At each outer lens edge of a pair of rimless glasses, this piece carries the hinge and temple. Datum: midway between its two studs, on the face toward the lens; x outboard, y back along the studs.

- Studs: 1.6 shanks, 2.6 above and below, brazed in. Their heads seat at y = -1.8.
- The lens lies from y = 0.3 to 2.8 and reaches x = 3.8.
- The temple's front, 2.7 wide and 4.7 high, butts on a stop centred at x = 12.2, y = 8.2. The temple runs back from there, 11.6 degrees outboard of y.
- The hinge's foot is brazed to a flat 0.9 inboard of the temple's centreline, 3.2 to 5.6 ahead of the stop. Its key, 1.36 high and 1.5 deep, needs a slot and an end face 3.4 ahead of the stop.
- The ear pushes outward with 1.5 N, 97 behind the stop.
- Gold in colour, on skin. 200,000 a year, left and right.

Two eyes, 3.1 across and 1.8 thick, take the studs in 1.7 holes with room for braze. Their prongs meet at a cross bar. From it two rails, each 1.4 high with a 1.4 slot between, curve back round the lens edge on an inside radius of 3.5.

The slot takes the hinge's key with 0.02 to spare above and below. A web fills its last 3.4, so the key butts there and the hinge finds its place before brazing. The web and the rails' ends form the temple's stop.

At the studs the ear's push makes about 1.5 x 107 = 161 N mm. The rounded rails have a section modulus near 1.2 mm³ together, so they see about 130 MPa. Stainless 420 carries that even when annealed.

Metal injection moulding suits the curved, open shape, parted along its flat inner side. Top and bottom match, so turned over it fits the other side and one mould makes both.

CAD program (FreeCAD, mm):

```python
"""End piece. Around the point between its eyes, midway through their thickness: the brief's datum is at y = 0.9 here. Turned over, it serves the other side."""

import FreeCAD as App
import Part
from FreeCAD import Vector
from math import asin, cos, degrees, radians, sin, sqrt

LENS_R = 200
STUD_SPAN = 47.1
STUD_PITCH = 5.2
EYE_D, EYE_T = 3.1, 1.8
BRAZED_EYE = 1.7  # the outer studs are brazed in
RAIL_H, SLOT_H, RAIL_EDGE = 1.4, 1.4, 0.6
CROSS_X, CROSS_W, CROSS_T = 4.7, 2.2, 1.4
RAIL_RUN, RAIL_R, RAIL_TAIL, WEB_L, WEB_T = 6.7, 4.4, 5.7, 3.4, 1.5
TOE_IN = 2  # leaves 131 between the ear bends, so that a head spreads them
WRAP = degrees(asin(STUD_SPAN / LENS_R))
RAIL_TURN = 90 - WRAP + TOE_IN
RAIL_END = App.Placement(
    Vector(RAIL_RUN, RAIL_R, 0), App.Rotation(Vector(0, 0, 1), RAIL_TURN - 90)
) * App.Placement(Vector(RAIL_R, RAIL_TAIL, 0), App.Rotation())


def rail_path():
    """The flat inner side of the end piece's rails, seen from above."""
    start = Vector(CROSS_X - CROSS_W / 2, EYE_T / 2, 0)
    bend_start = Vector(RAIL_RUN, EYE_T / 2, 0)
    half_turn = radians(RAIL_TURN / 2)
    bend_r = RAIL_R - EYE_T / 2
    bend_mid = Vector(RAIL_RUN + bend_r * sin(half_turn), RAIL_R - bend_r * cos(half_turn), 0)
    bend_end = RAIL_END.multVec(Vector(-EYE_T / 2, -RAIL_TAIL, 0))
    inner = RAIL_END.multVec(Vector(-EYE_T / 2, 0, 0))
    return Part.Wire([
        Part.LineSegment(start, bend_start).toShape(),
        Part.Arc(bend_start, bend_mid, bend_end).toShape(),
        Part.LineSegment(bend_end, inner).toShape(),
    ])


def bar_pair(x, pitch):
    """Section of two bars, one above the other, rounded on the outer side."""
    inner, outer = EYE_T / 2, -EYE_T / 2
    mid = RAIL_EDGE * (1 - sqrt(0.5))
    wires = []
    for z in (-pitch / 2, pitch / 2):
        low, high = z - RAIL_H / 2, z + RAIL_H / 2
        p1 = Vector(x, inner, low)
        p2 = Vector(x, inner, high)
        p3 = Vector(x, outer + RAIL_EDGE, high)
        p4 = Vector(x, outer, high - RAIL_EDGE)
        p5 = Vector(x, outer, low + RAIL_EDGE)
        p6 = Vector(x, outer + RAIL_EDGE, low)
        wires.append(Part.Wire([
            Part.LineSegment(p1, p2).toShape(),
            Part.LineSegment(p2, p3).toShape(),
            Part.Arc(p3, Vector(x, outer + mid, high - mid), p4).toShape(),
            Part.LineSegment(p4, p5).toShape(),
            Part.Arc(p5, Vector(x, outer + mid, low + mid), p6).toShape(),
            Part.LineSegment(p6, p1).toShape(),
        ]))
    return wires


def eye_cylinders(diameter):
    return [
        Part.makeCylinder(diameter / 2, EYE_T, Vector(0, -EYE_T / 2, z), Vector(0, 1, 0))
        for z in (-STUD_PITCH / 2, STUD_PITCH / 2)
    ]


prongs = []
prong_l = CROSS_X + CROSS_W / 2
for section in bar_pair(0, STUD_PITCH):
    prong = Part.Face(section).extrude(Vector(prong_l, 0, 0))
    end_edges = [
        e for e in prong.Edges
        if e.CenterOfMass.x > prong_l - 1e-4 and e.CenterOfMass.y < EYE_T / 2 - 1e-4
    ]
    prongs.append(prong.makeFillet(RAIL_EDGE / 2, end_edges))

# cross bar, behind the prongs and rails
cross = Part.makeBox(
    CROSS_W, CROSS_T, STUD_PITCH,
    Vector(CROSS_X - CROSS_W / 2, EYE_T / 2 - CROSS_T, -STUD_PITCH / 2),
)

path = rail_path()
rails = [
    path.makePipeShell([section], True, False, 1)
    for section in bar_pair(CROSS_X - CROSS_W / 2, RAIL_H + SLOT_H)
]

# web: the stop for the hinge's key and for the temple
web = Part.makeBox(
    WEB_T, WEB_L, RAIL_H + SLOT_H,
    Vector(-EYE_T / 2, -WEB_L, -(RAIL_H + SLOT_H) / 2),
)
web.Placement = RAIL_END

result = cross.multiFuse(prongs + eye_cylinders(EYE_D) + rails + [web])
for hole in eye_cylinders(BRAZED_EYE):
    result = result.cut(hole)
result = result.removeSplitter()
Part.show(result)
```
